A winch on the calf needs a cover that keeps fingers and clothes out and lets cooling air through. The datum is the drum's axis at the chassis' underside: x across, y up the calf, z away from it.

- Motor: 64 mm across with four ears to 36.6 mm radius, up to z 52.4 over their screws; encoder, 23 mm across, to z 56.
- Fan: 25 × 25 × 10 mm, its inner face centred at (35, 19.5, 25), drawing in from +x. Air leaves at -x.
- Four M3 screws enter the chassis' sides (x ±39) at y -12.7 and 18.3, z 5.
- Openings below: a bracket 37.8 mm wide to z 11, a cord post 10 mm wide at x 10 to z 23, and 6 mm lead notches at x ±29 to z 14.5. Above: a plug 13 mm wide at x 17 to z 19.1.
- The fan's lead must stay off the cord.
- Room: 120 mm wide, z 68.
- Lifted off by hand; 20 a year.

Twenty covers a year with slanted vents on two sides would never repay a mould, so I print them in resin. The wall is 2 mm, and 1.7 mm where the flanks tuck in below z 13.

Outside it is 104 mm wide and 58.5 mm deep, just over the encoder. A facet of 38 degrees takes off the upper corner, where the motor leaves room, and the outer edges are rounded to 4 mm for clothes.

The flank at -x, where the air leaves, has seven slots of 12 × 2.7 mm. On the fan's side a square socket takes in 2 mm of the fan's rim and ducts it to five such slots, centred at y 19. Seven would let it draw warm air from inside: they would reach from y 0.3 to 36.5, the socket only from 4.8 to 34.2, and the last slot would cut through its wall. The five reach from y 5.7 to 32.3, and so stay at least 0.9 mm within the socket's outside.

The openings for bracket, cord, leads and plug all run out to the open side, so the cover goes on over parts already fitted. Pads behind the walls back the four screws. A 1.6 mm rib fences the fan's lead off from the cord. Beside the motor, a finger scoop with a 1.2 mm wall gives the hand a hold.

The part in CadQuery (millimetres):

```python
"""Cover."""

import math
import cadquery as cq

LEFT, RIGHT = -1, 1  # the sign of x on that side of the cover
SIDES = (LEFT, RIGHT)
COVER_ROWS = [(0, 44, 48), (13, 52, 49), (62, 44, 50)]  # height, half width, top
COVER_BOTTOM, COVER_ARCH_R, COVER_CORNERS = -36, 200, (9, 12)  # radii of the lower and the upper corners
COVER_H, CROWN_R, SHOULDER_Y, FACET_ANGLE, FACET_R = 58.5, 130, 27, 38, 165
COVER_WALL, COVER_EDGE_R = 2, 4
VENTS = {LEFT: (7, 4), RIGHT: (5, 9.4)}  # number and first y on each flank: on the fan's side they stay within its socket
VENT_AT, VENT_PITCH, VENT_L, VENT_W = (50.5, 23), 4.8, 12, 2.7  # x and z of their middles
VENT_SLANT, VENT_RAKE = 30, 35  # the slots slant down toward the calf, and open toward the rear
FAN_SIZE = 25
FAN_T = 10
FAN_BORE = 22.6
FAN_AT = (35, 19.5, 25)
FAN_SOCKET = (29.4, 2)
LIP_T, LIP_L = 1.6, 3  # the cover's hood over the bracket
SCOOP_ROWS = [(57, -34, 8, -10, 19.5), (53.5, -37.4, 5, -10.5, 17.5), (48, -38.5, 3.7, -12.5, 14.5), (42, -38.7, 3.1, -15, 10), (39, -38.7, 2, -16, 5)]  # height; middle and half axis across; the same up the calf
SCOOP_WALL = 1.2
FENCE_AT, FENCE_T = (34.5, -18, 19), 1.6  # the free corner of the rib that keeps the fan's lead away from the cord
PLATE_W = 78
PLATE_T = 3
TAIL_W = 38
POST_H = 8.5
POST_YS = (-9, 22)
POST_STEP = 3.7
COVER_SCREWS = [(i, y - POST_STEP) for i in SIDES for y in POST_YS]
COVER_SCREW_Z, COVER_SEAT = 5, 42.5
DRUM_PITCH_D = 20
BOARD_T = 1.6
SENSOR_PORT_X = 29
LEAD_NOTCH = (6, 14.5)
HEADER_X = 17
HEADER_SIZE = (15.7, 9.9, 7.4)
PLUG_SIZE = (13, 40, 5.8)
BRACKET_Y = -23
BRACKET_T = 8
EYELET_POST = (10, 4, 23)


def sind(angle):
    return math.sin(math.radians(angle))


def cosd(angle):
    return math.cos(math.radians(angle))


CORD_X = DRUM_PITCH_D / 2
BOARD_TOP = POST_H + BOARD_T
PLUG_Z = BOARD_TOP + HEADER_SIZE[2] / 2
BOOT_H = 2 * (PLUG_Z - POST_H)


def cover_section(z, half, top, inset=0):
    """A level section of the cover: straight sides, and an arched top."""
    half, top, bottom, arch = half - inset, top - inset, COVER_BOTTOM + inset, COVER_ARCH_R - inset
    corner = top - arch + math.sqrt(arch ** 2 - half ** 2)
    outline = (
        cq.Workplane("XY", origin=(0, 0, z))
        .moveTo(-half, corner)
        .lineTo(-half, bottom)
        .lineTo(half, bottom)
        .lineTo(half, corner)
        .threePointArc((0, top), (-half, corner))
        .close()
    )
    section = cq.Face.makeFromWires(outline.val())
    for level, radius in zip((bottom, corner), COVER_CORNERS):
        section = section.fillet2D(radius - inset, [v for v in section.Vertices() if abs(v.Y - level) < 0.01])
    return section.outerWire()


def cover_roof(inset):
    """The face and the facet, which meet in the shoulder."""
    parts = []
    for tilt, radius, half in ((0, CROWN_R, COVER_H), (FACET_ANGLE, FACET_R, COVER_H + 5)):
        edge = math.sqrt((radius - inset) ** 2 - half ** 2) - radius
        parts.append(
            cq.Workplane(cq.Plane((0, SHOULDER_Y, COVER_H), (1, 0, 0), (0, -cosd(tilt), sind(tilt))))
            .moveTo(-half, edge)
            .threePointArc((0, -inset), (half, edge))
            .lineTo(half, -radius)
            .lineTo(-half, -radius)
            .close()
            .extrude(2 * half, both=True)
        )
    face, facet = parts
    return face.intersect(facet)


def cover_body(inset):
    """The cover's outside, or the room within its wall."""
    sections = [cover_section(*row, inset) for row in COVER_ROWS]
    body = cq.Workplane(obj=cq.Solid.makeLoft(sections, True)).intersect(cover_roof(inset))
    roof = [face for face in body.faces().vals() if face.normalAt().z > 0.5]
    edges = [edge for face in roof for edge in face.Edges()]
    rim = [edge for edge in edges if sum(edge.isSame(other) for other in edges) == 1]
    return body.newObject(rim).fillet(COVER_EDGE_R - inset)


def scoop(more):
    """The finger scoop: a ramp over the motor's rim, into a deep oval well beside it."""
    ovals = [
        cq.Workplane("XY", origin=(x, y, z - more)).ellipse(wide + more, high + more).val()
        for z, x, wide, y, high in SCOOP_ROWS
    ]
    return cq.Workplane(obj=cq.Solid.makeLoft(ovals))


def fan_socket():
    """A duct from the fan's rim out to the vents."""
    outside, deep = FAN_SOCKET
    rim = cq.Workplane("YZ", origin=(FAN_AT[0] + FAN_T - deep, FAN_AT[1], FAN_AT[2]))
    duct = rim.rect(outside, outside).extrude(FAN_T).edges("|X").fillet(2)
    bore = rim.rect(FAN_BORE, FAN_BORE).extrude(FAN_T).edges("|X").fillet(4)
    fan = cq.Workplane("YZ", origin=FAN_AT).rect(FAN_SIZE + 0.3, FAN_SIZE + 0.3).extrude(FAN_T)
    return duct.cut(bore).cut(fan)


room = cover_body(COVER_WALL).cut(scoop(SCOOP_WALL))
for side, y in COVER_SCREWS:  # pads behind the screws
    room = room.cut(
        cq.Workplane("XY", origin=(side * (PLATE_W / 2 + 5.15), y, 0)).box(10, 10, 4 * COVER_SCREW_Z + 1)
    )
room = room.cut(fan_socket())
room = room.cut(
    cq.Workplane("XY", origin=FENCE_AT)
    .box(FENCE_T, 20, 45, centered=(True, False, False))
    .translate((0, -20, 0))
)

hood = (
    cq.Workplane("XY", origin=(0, COVER_BOTTOM - LIP_L, PLATE_T + 0.3))
    .box(TAIL_W + 0.6 + 2 * LIP_T, LIP_L + 1, BRACKET_T + LIP_T, centered=(True, False, False))
)
cover = cover_body(0).cut(scoop(0)).union(hood).cut(room)

x, z = VENT_AT
for side in SIDES:  # the air leaves at -x
    count, y = VENTS[side]
    cover = cover.cut(
        cq.Workplane(cq.Plane((side * x, y, z), (0, 1, 0), (side * cosd(VENT_RAKE), 0, sind(VENT_RAKE))))
        .pushPoints([(k * VENT_PITCH, 0) for k in range(count)])
        .slot2D(VENT_L, VENT_W, side * (90 - VENT_SLANT))
        .extrude(VENT_L / 2 + 1, both=True)
    )

# the way out for bracket, cord and sensor leads
way_out = (
    cq.Workplane("XZ", origin=(0, BRACKET_Y, 0))
    .rect(TAIL_W + 0.6, 2 * (PLATE_T + BRACKET_T + 0.3))
    .extrude(20)
    .union(
        cq.Workplane("XZ", origin=(0, BRACKET_Y, 0))
        .rect(TAIL_W + 5, 2 * (PLATE_T + 0.3))
        .extrude(20)
    )
    .union(
        cq.Workplane("XZ", origin=(CORD_X, BRACKET_Y, 0))
        .rect(EYELET_POST[0] + 0.6, 2 * (EYELET_POST[2] + 0.3))
        .extrude(20)
    )
)
lead_notches = (
    cq.Workplane("XZ", origin=(0, BRACKET_Y, 0))
    .pushPoints([(side * SENSOR_PORT_X, 0) for side in SIDES])
    .slot2D(2 * LEAD_NOTCH[1], LEAD_NOTCH[0], 90)
    .extrude(20)
)
cover = cover.cut(way_out).cut(lead_notches)

# it goes on over the clamped plug
cover = cover.cut(
    cq.Workplane("XY", origin=(HEADER_X, COVER_ROWS[0][2], 0))
    .box(PLUG_SIZE[0] + 0.6, 14, 2 * (POST_H + BOOT_H + 0.3))
)

for side, y in COVER_SCREWS:
    seat = cq.Plane((side * COVER_SEAT, y, COVER_SCREW_Z), (0, 1, 0), (side, 0, 0))
    cover = cover.cut(cq.Workplane(seat).circle(3.2).extrude(12))
    cover = cover.cut(cq.Workplane(seat).circle(1.7).extrude(-5))

result = cover
```
